Two links, one on each side, tie the tail of a lettuce cutter's hand lever to its frame. They swing about 6° either way and are pulled with 345 N between them.

- Lower end: a frame lug 17 mm wide. Its flanks are flat for 17 mm in front of the pivot.
- Upper end: the lever's tail, also 17 mm wide, 217 mm from the lower pivot.
- Both pivots are Ø7.95 pins. Between head and clip each pin leaves 6.9 mm for the two links and their side play, after lug or tail and washer.
- A Ø6.27 lock pin passes through both links on their centre line, 18 mm below the upper pivot. It locks the lever up or down. If someone holds the frame down and tugs the grip of the lowered, locked lever upward with 200 N, the two links are bent with 135 N·m between them at that pin.
- They get wet, meet salad juice and are washed by hand.
- 6,000 links a year.

A part that is loaded along its length while it works can be a flat strip. I stamp it from quarter-hard 304 stainless, 19 mm wide and 3.04 mm thick, with holes and outline in one stroke, then tumble off the burrs.

Strength doesn't decide the size. In a cut each link carries 173 N, and beside an 8.2 mm hole there are (19 − 8.2) × 3.04 = 33 mm² left, so the stress is about 5 MPa. The punch decides it: metal beside a hole should be at least 1.5 thicknesses, 4.6 mm here, and 19 mm gives 5.4 mm. Two links take 6.1 of the 6.9 mm on the pin, so they swing freely without flapping.

The lock pin brings a harder load. A tug at the locked lever can put 67.5 N·m on each link at the lock hole, where the section modulus is 3.04 × (19³ − 6.6³) / (6 × 19) = 175 mm³. That makes about 385 MPa, and annealed 304 yields at about 205 MPa, so links of annealed strip would stay bent. That is why the strip is quarter-hard, which yields at 515 MPa or more, 1.3 times that stress. It wears the punches sooner, but the link has no bends that could crack, and the size can stay.

The ends are full rounds about the pivots. That keeps them within 9.5 mm of the axis, inside the lug's flat flanks, and leaves no corners to catch a cloth. The pivot holes are 217 mm apart. The lock hole is 6.6 mm, loose enough for the pin to go in by hand.

CAD program (FreeCAD, mm):

```python
"""Link."""

import FreeCAD as App
import Part
from FreeCAD import Vector

LINK_L = 217
LINK_W = 19
LINK_T = 3.04  # quarter-hard 304 strip; annealed, it would stay bent after a tug at the locked lever
LINK_HOLE = 8.2
LOCK_AT = 18  # at either stop a hole of the lever meets the links' holes, so far under the pivot, and takes the lock pin
PIN_HOLE = 6.6
LINK_HOLES = [(0, LINK_HOLE), (LINK_L, LINK_HOLE), (LINK_L - LOCK_AT, PIN_HOLE)]

r = LINK_W / 2
z = -LINK_T / 2
outline = Part.Wire([
    Part.LineSegment(Vector(r, 0, z), Vector(r, LINK_L, z)).toShape(),
    Part.Arc(Vector(r, LINK_L, z), Vector(0, LINK_L + r, z), Vector(-r, LINK_L, z)).toShape(),
    Part.LineSegment(Vector(-r, LINK_L, z), Vector(-r, 0, z)).toShape(),
    Part.Arc(Vector(-r, 0, z), Vector(0, -r, z), Vector(r, 0, z)).toShape(),
])
link = Part.Face(outline).extrude(Vector(0, 0, LINK_T))
for y, d in LINK_HOLES:
    link = link.cut(Part.makeCylinder(d / 2, 2 * LINK_T, Vector(0, y, -LINK_T)))

result = link
Part.show(result)
```
